- Carries the insides of a 400 g, 160 mm bed robot; 50,000 yearly; lint, 0.5 m falls.
- Datum: body axis, z=0 at dome seam, front −y; mm.
- Wheels 31×12 at (±45,30,−1); motors 12×10×24 inboard, faces x=±35.9; clamps screwed at (±31.5,30±9.9,4).
- Caster: 3 mm stem at (0,−37), thrust face z=3.6, clip above z=16.5, sweep Ø27.
- Cell Ø18.6×69 along x at y=5, z=3.6, plus end pads.
- Lamps screwed at (51.2,−16,0.1), (−51.2,−7,0.1), (51.2,−7,8.7), (−51.2,−16,8.7). The lower shines down at y=−11.5, 82 long; no 5.6 mm finger may enter.
- Boards screwed at (0,32,6), (±24.5,45,6), (±24.5,−43.5,7.5), (0,−23,18.1), (−63.5,1.1,0.3), (±33.7,−56.1,0.3), (61.3,−16.4,0.3). The board at z=6 takes the pushes on a button at (0,54) and on USB sockets at x=±10.
- Five 16×7 sensor hoods through the belly, radius 63, at 0°, ±62°, ±153° from the nose. Three infrared pairs look ahead at 0°, ±20°, each with a screen between emitter and receiver.
- Dome screws: (±42,−50), (±60,24), meeting at z=6. The dome's 2 mm key drops into the flange from radius 75.5 outward, 205° from +x.
- Removable cover: hooks at radius 74.4, 40°/150°/265° from +x, gripping at z=2.1 after a 15° twist; detent ribs at ±(77.5,10.2).

So many fixed points at so many heights call for one moulding, in PC-ABS for the falls. It is a tray with a 2.4 mm floor and 2.1 mm walls under a 1.8 mm flange, parted below that flange.

Seven tall bosses are cored from the belly, so their screw pilots stay 6.6 mm deep and the plastic doesn't sink. The wheel wells leave about 2 mm round the tread and 1.5 mm at its sides, and their mouths are flared so that lint falls out. Each motor lies between two cheeks against a rear stop.

The caster's bush is moulded in, 12.9 mm long, to keep the thin stem upright. Bars of 1.3 mm at 6.4 mm pitch close the lamp slot to gaps of about 5.1 mm.

The flange has three notches for the hooks, whose ends stop the twist. Two spring fingers cut from it carry nubs that drop behind the cover's ribs, so the lock needs no extra pieces.

CAD program (build123d, mm):

```python
"""Chassis."""

import functools
import math
from build123d import *

RADIUS = 80
SEAM = 24  # the seam's height above the ground with the cover on; used below as a z that lies above the whole part
WALL = 2.5
RIM_DRAFT = 2
DOME_ARCS = ((16, 62), (60, 75.5))  # radius, and the slope of the normal at its end; the crown closes on the axis
COVER_ARCS = ((18, 66), (60, 77))  # the last arc runs out into the cover's flat underside
DRAFT = 0.6
RIB = 1.3
SLOT_L, SLOT_W, SLOT_Y = 82, 8.5, -11.5
BUTTON_Y = 54
BELLY, FLOOR_T = -8.4, 2.4
FLOOR = BELLY + FLOOR_T
TRAY_R, TRAY_FILLET, TRAY_WALL = 74.1, 6, 2.1
FLANGE_R, FLANGE_T = 77.15, 1.8
KEY_R, KEY_ANGLE, KEY_W = 75.5, 205, 2
GRILLE_BAR, GRILLE_PITCH, GRILLE_BARS = 1.3, 6.4, 12  # the gaps under the lower tube stop a 5.6 mm child's finger
SCREW_D = 2.2
PILOT_D, PILOT_DEEP, CLEAR_D, BOSS_D = 1.8, 6.2, 2.6, 5
TALL_PILOT, BOSS_CORE = 6.6, 2.8
POSTS = [(s * x, y) for x, y in ((42, -50), (60, 24)) for s in (1, -1)]
POST_D, POST_BORE, POST_SEAT, POST_TOP = 8.2, 5.4, 4.4, 6
LUG_ANGLES = (40, 150, 265)  # uneven, so that the cover goes on only one way round
LOCK_TURN = 15
LUG_POST = 6.5
LUG_PLAY = 0.3
FINGER_R, FINGER_W, FINGER_ROOT, FINGER_TIP, SLIT_W = 75.15, 1.65, -9, 9.7, 1
FINGER_ROOT_T, FINGER_HEEL = 2.4, 4
NUB_Y, NUB_W, NUB_H, NUB_CREST = 8, 3, 1.3, 0.4  # two fingers, each lifted 1 mm on a 45 degree ramp: about 0.5 N m
STRAP_T = 1.5
MOUNT_H = 6
TROUGH_RIM = MOUNT_H / 2
EAR_X = 51.2
EAR_Y = 4.5
EAR_SEAT = -MOUNT_H / 2
LAND_H = 2
LAND_Y = 5.7
TOP_LAMP_Z, LOW_LAMP_Z = 13, -2.9
AXLE_Y, AXLE_Z, TRACK = 30, -1, 90  # 27 behind the centre of mass: with the cover off, 77 N mm hold the nose down against the button's 60
WELL_L, WELL_W, WELL_WALL, WELL_CORNER, WELL_FLARE, SHAFT_SLOT = 35, 15, 1.5, 3, 1, 4.6  # 2 clear of the stretched tread, 1.5 of its sides
MOTOR_X = TRACK / 2 - WELL_W / 2 - WELL_WALL - 0.1
MOTOR_W = 12
MOTOR_H = 10
MOTOR_GEARS = 9
MOTOR_CAN = 15
CLAMP_Z = AXLE_Z + MOTOR_H / 2
CLAMP_X = MOTOR_X - 4.4
CLAMP_SCREW_Y = 9.9
CHEEK_L = 16.5
CASTER_Y = -37
RECESS_D, RECESS_TOP, BUSH_D, BUSH_TOP, BUSH_PLAY = 30, 3.6, 6.6, 16.5, 0.2
STEM_D = 3
CELL_D, CELL_L, CELL_Y, CELL_Z = 18.6, 69, 5, 3.6
SADDLES_X, SADDLE_FRONT, SADDLE_REAR, SADDLE_TOP = (7, 24), -4.6, 18.3, -0.4
STOP_W, STOP_TOP, STOP_RAMP, GUSSET_L = 7, 11, 1.6, 6
PAD_T = 4
PAD_SQUEEZE = 1.2
MAIN_TOP, MAIN_T = 7.2, 1.2
MAIN_HOLES = [(0, 32), (24.5, 45), (-24.5, 45)]
PORT_X = 10
MAIN_RIBS = [(0, BUTTON_Y - 3, 8), (PORT_X, 55, 7), (-PORT_X, 64.5, 5)]  # x, y, length: they bear the pushes on button and ports
INVERTER_Z = 7.5
INVERTER_HOLES = [(s * 24.5, -43.5) for s in (1, -1)]
INVERTER_RIB = (30, -23)
FRONT_Z = 0.3
FRONT_SCREWS = ((-91, 63.5), (-31, 65.5), (31, 65.5), (75, 63.5))
EYE_ANGLES = (-20, 0, 20)
SCREEN_R, SCREEN_L = 71.7, 4
EDGE_R, EDGE_ANGLES, REAR_ANGLES = 63, (-62, 0, 62), (-153, 153)
SHROUD_L = 16
SHROUD_W = 7
TOP_Z = TOP_LAMP_Z + TROUGH_RIM + LAND_H + 0.1
TOP_SCREW_Y = -23
SIDES = (1, -1)


def on_arc(angle, radius):
    """A place so many degrees from the nose, with its -y outward."""
    return Rot(0, 0, angle) * Pos(0, -radius)


EDGE_PLACES = [on_arc(a, EDGE_R) for a in EDGE_ANGLES]
REAR_PLACES = [on_arc(a, EDGE_R) for a in REAR_ANGLES]
FRONT_HOLES = [tuple(on_arc(*place).position)[:2] for place in FRONT_SCREWS]
TALL_BOSSES = [([(s * EAR_X, SLOT_Y + s * EAR_Y) for s in SIDES], TOP_LAMP_Z + EAR_SEAT - RIB), (MAIN_HOLES, MAIN_TOP - MAIN_T), (INVERTER_HOLES, INVERTER_Z)]
DRIVE_PLACES = [Pos(0, AXLE_Y) * Rot(0, 0, a) for a in (0, 180)]
LUG_PLACES = [Rot(0, 0, a) for a in LUG_ANGLES]
FINGER_PLACES = [Rot(0, 0, a) for a in (0, 180)]
KEY_PLACE = Rot(0, 0, KEY_ANGLE) * Pos(KEY_R, 0)


def polar(radius, angle):
    return Vector(radius * math.cos(math.radians(angle)), radius * math.sin(math.radians(angle)))


@functools.cache
def lens(way, inset=0):
    """The solid dome (way 1) or cover (way -1), smaller all round by inset."""
    point, start, arcs = Vector(RADIUS, 0), RIM_DRAFT, []
    for radius, end in (*(DOME_ARCS if way > 0 else COVER_ARCS), (None, 90)):
        if radius is None:
            radius = point.X / polar(1, start).X if way > 0 else (SEAM - STRAP_T - point.Y) / (1 - polar(1, start).Y)
        centre = point - polar(radius, start)
        first = start if arcs else math.degrees(math.asin(-centre.Y / (radius - inset)))
        arcs.append([centre + polar(radius - inset, a) for a in (first, (first + end) / 2, end)])
        point, start = centre + polar(radius, end), end
    arcs = [[(round(p.X, 9), way * p.Y) for p in arc] for arc in arcs]
    pole = arcs[-1][-1]
    with BuildPart() as body:
        with BuildSketch(Plane.XZ):
            with BuildLine():
                for arc in arcs:
                    ThreePointArc(*arc)
                Polyline(pole, *([(0, pole[1])] if way < 0 else []), (0, 0), arcs[0][0])
            make_face()
        revolve()
    return body.part.rotate(Axis.Z, 100)


def prism(length, width, z0, z1, corner=0, draft=DRAFT):
    """A rib, boss or pocket about the z axis: these sizes at z0, narrowing toward z1."""
    with BuildPart() as body:
        with BuildSketch(Plane((0, 0, z0), x_dir=(1, 0, 0), z_dir=(0, 0, z1 - z0))):
            if corner == width / 2:
                Circle(corner) if length == width else SlotOverall(length, width)
            else:
                RectangleRounded(length, width, corner) if corner else Rectangle(length, width)
        extrude(amount=abs(z1 - z0), taper=draft)
    return body.part


def peg(diameter, z0, z1, draft=DRAFT):
    return prism(diameter, diameter, z0, z1, diameter / 2, draft)


def boss(root, tip):
    return peg(BOSS_D + 2 * abs(tip - root) * math.tan(math.radians(DRAFT)), root, tip)


def pilot(mouth, way, deep=PILOT_DEEP):
    """The cored hole of a screw, with its lead-in."""
    with BuildPart() as hole:
        add(peg(PILOT_D + 0.04, mouth, mouth + way * deep, 0.5))
        add(peg(SCREW_D + 0.2, mouth, mouth + way * 0.4, 40))
    return hole.part


def lug_notch():
    """A lug's way through the flange, flush with the tray's wall; its two ends are the lock's stops."""
    with BuildPart() as notch:
        with BuildSketch(Plane.XZ):
            with Locations((TRAY_R, 0)):
                Rectangle(RADIUS - TRAY_R, FLANGE_T, align=Align.MIN)
        revolve(axis=Axis((0, 0, 0), (0, 0, -1)), revolution_arc=LOCK_TURN + math.degrees((LUG_POST + LUG_PLAY / 2) / TRAY_R))
        with BuildSketch(Plane.YZ.offset(TRAY_R)):  # lead-in for the lug's arm
            Polygon((-0.5, FLANGE_T - 0.75), (1, FLANGE_T), (-0.5, FLANGE_T), align=None)
        extrude(amount=RADIUS - TRAY_R)
    return notch.part


def flange_strip(inner, outer, start, end):
    """The room over the seam between two radii, and two places along y."""
    with BuildPart() as strip:
        with BuildSketch():
            Circle(outer)
            Circle(inner, mode=Mode.SUBTRACT)
            with Locations((0, start)):
                Rectangle(RADIUS + 1, end - start, align=Align.MIN, mode=Mode.INTERSECT)
        extrude(amount=FINGER_ROOT_T + 1)
    return strip.part


def spring_finger():
    """Thickest at its root, with the nub under its tip."""
    heel = FINGER_ROOT - FINGER_HEEL
    with BuildPart() as finger:
        with BuildSketch(Plane.YZ):
            Polygon((heel, 0), (FINGER_TIP, 0), (FINGER_TIP, FLANGE_T), (FINGER_ROOT, FINGER_ROOT_T), (heel, FLANGE_T - 0.4), align=None)
        extrude(amount=RADIUS, dir=(1, 0, 0))
        add(flange_strip(FINGER_R, FINGER_R + FINGER_W, heel - 1, FINGER_TIP + 1), mode=Mode.INTERSECT)
        with BuildSketch(Plane.YZ.offset(FINGER_R - 0.25)):
            Polygon(*[(NUB_Y + s * wide / 2, z) for s in SIDES for wide, z in ((NUB_CREST, -NUB_H), (NUB_W, 0))[::s]], align=None)
        extrude(amount=FINGER_W - 0.4, dir=(1, 0, 0))
    return finger.part


def well_flare():
    """The chamfer round a wheel well's mouth."""
    return prism(WELL_W + 2 * WELL_FLARE, WELL_L + 2 * WELL_FLARE, BELLY, BELLY + WELL_FLARE + 0.3, WELL_CORNER + WELL_FLARE, 45)


def boss_cores():
    """The tall bosses are cored from the belly, so that their pilots stay short."""
    return [peg(BOSS_CORE, BELLY, top - TALL_PILOT - RIB).moved(Pos(x, y)) for spots, top in TALL_BOSSES for x, y in spots]


root, lean, under_main = FLOOR - 0.5, math.tan(math.radians(RIM_DRAFT)), MAIN_TOP - MAIN_T
with BuildPart() as chassis:
    # Wheel wells and the screens between the forward emitters and receivers, up to the dome
    with Locations(*DRIVE_PLACES), Locations((TRACK / 2, 0)):
        add(prism(WELL_W + 2 * WELL_WALL + 0.2, WELL_L + 2 * WELL_WALL + 0.2, root, SEAM, WELL_CORNER + WELL_WALL, 0.5))
    with Locations(*[on_arc(a, SCREEN_R) for a in EYE_ANGLES]):
        add(prism(RIB + 0.2, SCREEN_L, FLOOR + 2.5, SEAM / 2, draft=0.5))
    add(lens(1, WALL + 0.4) + peg(2 * TRAY_R - 2, BELLY, 0.5, 0), mode=Mode.INTERSECT)
    # Tray and flange
    with BuildSketch(Plane.XZ) as section:
        inner = TRAY_R - TRAY_WALL
        Polygon((0, BELLY), (TRAY_R + BELLY * lean, BELLY), (TRAY_R, 0), (FLANGE_R, 0), (FLANGE_R, FLANGE_T - 0.4), (FLANGE_R - 0.4, FLANGE_T),
                (inner + FLANGE_T * lean, FLANGE_T), (inner + FLOOR * lean, FLOOR), (0, FLOOR), align=None)
        for z, radius in ((BELLY, TRAY_FILLET), (FLOOR, TRAY_FILLET - TRAY_WALL)):
            fillet([v for v in section.vertices() if abs(v.Y - z) < 0.01 and v.X > inner - 1], radius)
    revolve()
    with Locations(*[on_arc(a, SCREEN_R - 1) for a in EYE_ANGLES]):
        add(prism(RIB + 0.3, SCREEN_L - 1.6, root, FLOOR + 3, draft=0.5))  # the screens' feet, in the tray's fillet
    with Locations(*DRIVE_PLACES):
        with Locations((TRACK / 2, 0)):
            add(prism(WELL_W + 0.45, WELL_L + 0.45, SEAM, BELLY - 1, WELL_CORNER + 0.2, 0.5), mode=Mode.SUBTRACT)
            add(well_flare(), mode=Mode.SUBTRACT)
        with Locations((MOTOR_X + 1, 0)):
            add(prism(4, SHAFT_SLOT + 0.4, SEAM, AXLE_Z - SHAFT_SLOT / 2, draft=0.5), mode=Mode.SUBTRACT)
        # Motor cradle: two cheeks, a rear stop and the clamp's bosses
        with Locations(*[(MOTOR_X - CHEEK_L / 2 + 0.6, s * (MOTOR_W + RIB + 0.3) / 2) for s in SIDES]):
            add(prism(CHEEK_L, RIB + 0.2, root, CLAMP_Z - 0.5))
        with Locations((MOTOR_X - MOTOR_GEARS - MOTOR_CAN - RIB / 2 - 0.2, 0)):
            add(prism(RIB, MOTOR_W - 3, root, AXLE_Z - 2.8))
        with Locations(*[(CLAMP_X, s * CLAMP_SCREW_Y) for s in SIDES]):
            add(boss(root, CLAMP_Z))
            add(pilot(CLAMP_Z, -1, CLAMP_Z - FLOOR), mode=Mode.SUBTRACT)
    # Posts of the dome's screws
    with Locations(*POSTS):
        add(peg(POST_D + 0.2, root, POST_TOP))
        add(peg(POST_BORE, BELLY, POST_SEAT), mode=Mode.SUBTRACT)
        add(peg(CLEAR_D, POST_SEAT, POST_TOP, 0), mode=Mode.SUBTRACT)
    # Caster recess and bush; the top board's post stands on its roof
    roof = RECESS_TOP + TRAY_WALL
    with Locations((0, TOP_SCREW_Y)):
        add(boss(RECESS_TOP + 0.5, TOP_Z))
        add(pilot(TOP_Z, -1, TOP_Z - roof), mode=Mode.SUBTRACT)
    with Locations((0, CASTER_Y)):
        add(peg(RECESS_D + 4, root, roof, 1))
        add(peg(BUSH_D, RECESS_TOP, BUSH_TOP))
        add(peg(RECESS_D, BELLY, RECESS_TOP, 1), mode=Mode.SUBTRACT)
        add(peg(STEM_D + BUSH_PLAY, RECESS_TOP, BUSH_TOP, 0), mode=Mode.SUBTRACT)
        add(peg(STEM_D + 0.8, RECESS_TOP, RECESS_TOP + 0.4, 45), mode=Mode.SUBTRACT)
    # Lamp slot with its grille
    with BuildSketch(Plane((0, SLOT_Y, BELLY))):
        SlotOverall(SLOT_L, SLOT_W)
        with GridLocations(GRILLE_PITCH, 0, GRILLE_BARS, 1):
            Rectangle(GRILLE_BAR, SLOT_W + 1, mode=Mode.SUBTRACT)
        Rectangle(GRILLE_PITCH - GRILLE_BAR, LAND_Y + RIB / 2 + 0.3, align=(Align.CENTER, Align.MIN))  # the middle gap takes the trough's land
    extrude(amount=FLOOR_T, mode=Mode.SUBTRACT)
    # Cell saddles, whose rear horns bear the main board's edge
    with BuildPart():
        for front, top in ((SADDLE_FRONT, SADDLE_TOP), (CELL_Y, under_main)):
            with Locations(*[(s * x, (front + SADDLE_REAR) / 2) for s in SIDES for x in SADDLES_X]):
                add(prism(RIB + 0.2, SADDLE_REAR - front, root, top))
        with Locations((0, CELL_Y, CELL_Z)):
            Cylinder(CELL_D / 2, CELL_L, rotation=(0, 90, 0), mode=Mode.SUBTRACT)
            add(prism(CELL_L, CELL_D + 0.6, CELL_D / 2, -1, draft=1), mode=Mode.SUBTRACT)
    # End stops with a lead-in for the pads, and gussets for a fall from the bed
    with Locations((0, CELL_Y)), PolarLocations(CELL_L / 2 + PAD_T - PAD_SQUEEZE, 2):
        with Locations((RIB / 2, 0)):
            add(prism(RIB + 0.3, STOP_W, root, STOP_TOP, draft=0.5))
        with Locations(*[(GUSSET_L / 2 + 0.3, s * (STOP_W / 2 - RIB)) for s in SIDES]):
            add(prism(GUSSET_L, RIB + 0.2, root, STOP_TOP - 2 * STOP_RAMP, draft=0.5))
        with Locations(Pos(0, 0, STOP_TOP) * Rot(0, 20, 0)):
            Box(1.2, STOP_W + 1, 4 * STOP_RAMP, mode=Mode.SUBTRACT)
    # Bosses of lamps and boards
    for spots, top in (([(s * EAR_X, SLOT_Y - s * EAR_Y) for s in SIDES], LOW_LAMP_Z - EAR_SEAT), (FRONT_HOLES, FRONT_Z), *TALL_BOSSES):
        with Locations(*spots):
            add(boss(root, top))
            add(pilot(top, -1, min(top - FLOOR + 0.2, TALL_PILOT)), mode=Mode.SUBTRACT)
    add(boss_cores(), mode=Mode.SUBTRACT)
    for x, y, length, top in (*((*rib, under_main) for rib in MAIN_RIBS), *((s * INVERTER_RIB[0], INVERTER_RIB[1], 6, INVERTER_Z) for s in SIDES)):
        with Locations((x, y)):
            add(prism(length, RIB + 0.2, root, top))
    with Locations(*EDGE_PLACES, *REAR_PLACES):
        add(prism(SHROUD_L + 0.3, SHROUD_W + 0.3, BELLY, FLOOR, 1.6, 0), mode=Mode.SUBTRACT)
    with Locations(KEY_PLACE * Pos(1.7, 0)):
        add(prism(4, KEY_W + 0.3, 0, FLANGE_T, draft=0), mode=Mode.SUBTRACT)
    # Twist lock: notches for the lugs, and two spring fingers whose nubs drop behind ribs of the cover
    with Locations(*LUG_PLACES):
        add(lug_notch(), mode=Mode.SUBTRACT)
    with Locations(*FINGER_PLACES):
        add(flange_strip(FINGER_R - SLIT_W, RADIUS, FINGER_ROOT, FINGER_TIP + SLIT_W), mode=Mode.SUBTRACT)
        add(spring_finger())

result = chassis.part
```
